Inside the chest of a 17-joint robot, one servo turns the pelvis and legs. It needs a mount on the chest floor. Build rate: 500 a year.

Datum: where the servo's upright axis meets the floor's upper face, x forward, z up.
- Servo: output down through the floor. Case from x = -10 to 35, y = ±12, top face at z = 30.3. Four M2 nuts face up at x = -7 and 32, y = ±9, on seats at z = 28.3, sunk into the corners.
- Floor: 2.2 mm holes at x = -10 and 32, y = ±23, for M2 screws from below, which need threads here.
- The backs of the two shoulder servos stand at y = ±25, from z = 12 up. Leads pass between them and this part.
- Breast plate, in front: inner face at x = 40.3 between y = ±17, slanting back to x = 36.2 at y = ±26. Its lower edge is at z = 0.5.
- Stall torque is 1.2 N m about the axis. A landing on one foot pushes the servo up along its axis with up to 36 N, and tilts it with up to 1.1 N m.
- The servo is fitted to the mount before both go in from above.

The servo's free nuts face up and the screws come from below, so the load has to travel from the top of the case down to the floor on both sides. A hat section does that in one piece with four bends. I make it of 1.2 mm 5052-H32, laser cut and folded, 53 mm long.

The top has a window 0.3 mm clear of the case all round, with a round ear left at each corner for the sunk seats. The legs' outer faces are at y = ±18.2. That leaves 5 mm to the case inside and nearly 7 mm to the shoulder servos outside for the leads.

The feet spread to y = ±26 and hold four clinch nuts. Their front corners are cut off to clear the breast plate. With screw rows 46 mm apart, the landing's tilt pulls with 1100/46 = 24 N on a row, or 12 N a screw. Its push of 36 N lies nearer the rear two screws and puts 36 x 32/42 = 27 N on them, or 14 N each. That makes 26 N on a screw with the legs facing ahead, and 31 N with the waist turned by 45 degrees, when the tilt pulls hardest on one corner. M2 screws bear that easily. Stall adds 1200/(4 x 31) = 10 N sideways on each.

The model, in FreeCAD:

```python
"""Waist carrier, in the chest's frame: the brief's datum lies at x = 15, y = 0, z = -24.3."""

import math
import FreeCAD as App
import Part
from FreeCAD import Vector

T = 1.2  # sheet thickness
BEND_R = 1.2  # inside
M2_CLEAR = 2.2
CLINCH_HOLE = 3.6
CASE_L = 45
CASE_W = 24
SEAT = 12
NUT_X = (-7, 32)
NUT_Y = 9
NUT_MID = sum(NUT_X) / 2
NUTS = [(x, y) for x in NUT_X for y in (-NUT_Y, NUT_Y)]
EAR_R = 2.8
SKIRT = 0.3
SPAN = 38
HALF = SPAN / 2
WAIST_X, WAIST_Z = 15, -27
CHEST_FLOOR = -25.5
WAIST_SERVO_Z = WAIST_Z + HALF
CARRIER_HALF, CARRIER_FOOT, CARRIER_X = 18.2, 26, (0.5, 53.5)
CARRIER_SCREWS = [(x, y) for x in (5, 47) for y in (-23, 23)]


def prism(points, way):
    """A closed polygon, extruded along a vector."""
    return Part.Face(Part.makePolygon(points + points[:1])).extrude(way)


def bend(shape, radius, corners):
    """Rounds the edges along x that pass through the given (y, z) corners."""
    middles = [Vector(sum(CARRIER_X) / 2, y, z) for y, z in corners]
    edges = [e for e in shape.Edges if any(e.CenterOfMass.distanceToPoint(m) < 1e-3 for m in middles)]
    return shape.makeFillet(radius, edges)


def holes(points, z, d=M2_CLEAR):
    return [Part.makeCylinder(d / 2, T, Vector(x, y, z)) for x, y in points]


top, foot = WAIST_SERVO_Z + SEAT + T / 2, CHEST_FLOOR + 1.5 * T
top_low, top_high = top - T / 2, top + T / 2
foot_low, foot_high = foot - T / 2, foot + T / 2
inner = CARRIER_HALF - T
nuts = [(WAIST_X + x, y) for x, y in NUTS]

section = [
    (-CARRIER_FOOT, foot_low), (-inner, foot_low), (-inner, top_low),
    (inner, top_low), (inner, foot_low), (CARRIER_FOOT, foot_low),
    (CARRIER_FOOT, foot_high), (CARRIER_HALF, foot_high), (CARRIER_HALF, top_high),
    (-CARRIER_HALF, top_high), (-CARRIER_HALF, foot_high), (-CARRIER_FOOT, foot_high),
]
carrier = prism([Vector(CARRIER_X[0], y, z) for y, z in section], Vector(CARRIER_X[1] - CARRIER_X[0], 0, 0))
carrier = bend(carrier, BEND_R, [(s * y, z) for s in (-1, 1) for y, z in ((CARRIER_HALF, foot_high), (inner, top_low))])
carrier = bend(carrier, BEND_R + T, [(s * y, z) for s in (-1, 1) for y, z in ((inner, foot_low), (CARRIER_HALF, top_high))])

length, width = CASE_L + 2 * SKIRT, CASE_W + 2 * SKIRT
window = Part.makeBox(length, width, T, Vector(WAIST_X + NUT_MID - length / 2, -width / 2, top_low))
for x, y in nuts:
    ear_x = x + math.copysign(EAR_R, x - WAIST_X)
    ear_y = y + math.copysign(EAR_R, y)
    ear = Part.makeBox(4 * EAR_R, 4 * EAR_R, T, Vector(ear_x - 2 * EAR_R, ear_y - 2 * EAR_R, top_low))
    ear = ear.makeFillet(EAR_R, [e for e in ear.Edges if e.BoundBox.ZLength > T / 2])
    window = window.cut(ear)
carrier = carrier.cut(window)

for hole in holes(nuts, top_low) + holes(CARRIER_SCREWS, foot_low, CLINCH_HOLE):
    carrier = carrier.cut(hole)

for s in (-1, 1):
    corner = [
        Vector(CARRIER_X[1], s * (CARRIER_HALF + 2), foot_low),
        Vector(CARRIER_X[1], s * CARRIER_FOOT, foot_low),
        Vector(CARRIER_X[1] - 3, s * CARRIER_FOOT, foot_low),
    ]
    carrier = carrier.cut(prism(corner, Vector(0, 0, T)))

result = carrier.removeSplitter()
Part.show(result)
```
